We need the piece that closes the finger end of a small air cylinder and guides its rod. Take the housing's shoulder as datum, positive toward the fingers. Below it the bore is 20 mm; above it 18 mm, with a 0.3 mm lead, as far as +7.5. The piston's bumper, 17 mm across, must strike at -5.9. The rod is 11.92 mm, ground, and slides 5.7 mm up to 180 times a minute. Use a bought 12 x 16 x 3 U-cup on the rod and a 15.5 x 1.5 O-ring to the housing. The cover goes in from the piston side and must stay put with no air on. Pressure is up to 7 bar; the piston's push of 220 N lands on the cover toward the fingers. Dry indoor air. Yearly need: 20,000.

All the load pushes toward the fingers, so a 19.9 mm flange resting on the shoulder carries it. The seat above is 18.04 mm in the 18 mm bore, a light press that only has to hold the cover without air.

It is turned from 6061-T6, with guide bore, seal groove and press seat in one chucking so that they share an axis. Hard anodising makes the guide surface, and no separate bush is needed.

The guide is cut at 12 mm. The coat closes it by about 0.025 mm and the press by 0.02, which leaves about 0.035 mm on the rod. The U-cup's groove, 16 mm across and 3.5 wide, starts 1.2 mm from the pressure face, so 8.4 mm of plain guide remains beyond it. The O-ring groove is 15.6 mm across, four fifths of the cord deep, and lies past the press seat.

CAD program (CadQuery, mm):

```python
"""Front cover. Its pressure face is z = 0 and +Z points toward the fingers, so the housing's shoulder is at z = 5.9.

front_shoulder and opening_floor are heights from the housing's tail end.
"""

import cadquery as cq

edge_break = 0.3
opening_floor = 41
bore_d = 20
recess_depth = 1.5
front_shoulder = 33.5
seat_d = 18
guide_d = 12
piston_length = 5.6
magnet_height = 2
washer_thickness = 1.5
washer_squeeze = 0.3
magnet_seat_height = 2
plate_thickness = 1
hub_length = magnet_seat_height + magnet_height + washer_thickness - washer_squeeze
front_bumper_height = 1.5
rear_bumper_height = 3
front_ring = (15.5, 1.5)
gland_share = 0.8
large_groove = 2
cover_play, cover_press = 0.1, 0.04
back_flange = 1
back_land = 0.8
bumper_seat_depth = 1.5
press_length = 4
rod_seal_d = 16
rod_groove_width = 3.5
rod_groove_z = 1.2
clip_thickness = 1
stroke = 5.7
clip_z = recess_depth
back_cover_z = clip_z + clip_thickness
back_cover_height = back_flange + 2 * back_land + large_groove
rear_bumper_z = back_cover_z + back_cover_height - bumper_seat_depth
piston_z = rear_bumper_z + rear_bumper_height
plate_z = piston_z + piston_length + hub_length
rod_z = plate_z + plate_thickness
front_cover_z = rod_z + front_bumper_height + stroke
front_flange, front_cover_height = front_shoulder - front_cover_z, opening_floor - front_cover_z


def groove_d(bore, ring):
    """The floor of the groove for an O-ring that seals in this bore."""
    return bore - 2 * gland_share * ring[1]


flange, seat, nose = bore_d - cover_play, seat_d + cover_press, seat_d - cover_play
c, groove, top = edge_break, front_flange + press_length, front_cover_height
cover = (
    cq.Workplane("XZ")
    .polyline([(d / 2, z) for d, z in [
        (guide_d + 2 * c, 0), (flange - 2 * c, 0), (flange, c), (flange, front_flange), (seat, front_flange),
        (seat, groove - c), (nose, groove), (groove_d(seat_d, front_ring), groove), (groove_d(seat_d, front_ring), groove + large_groove),
        (nose, groove + large_groove), (nose, top - c), (nose - 2 * c, top), (guide_d + 2 * c, top), (guide_d, top - c),
        (guide_d, rod_groove_z + rod_groove_width), (rod_seal_d, rod_groove_z + rod_groove_width), (rod_seal_d, rod_groove_z),
        (guide_d, rod_groove_z), (guide_d, c),
    ]])
    .close()
    .revolve(360, (0, 0, 0), (0, 1, 0))
)

result = cover
```
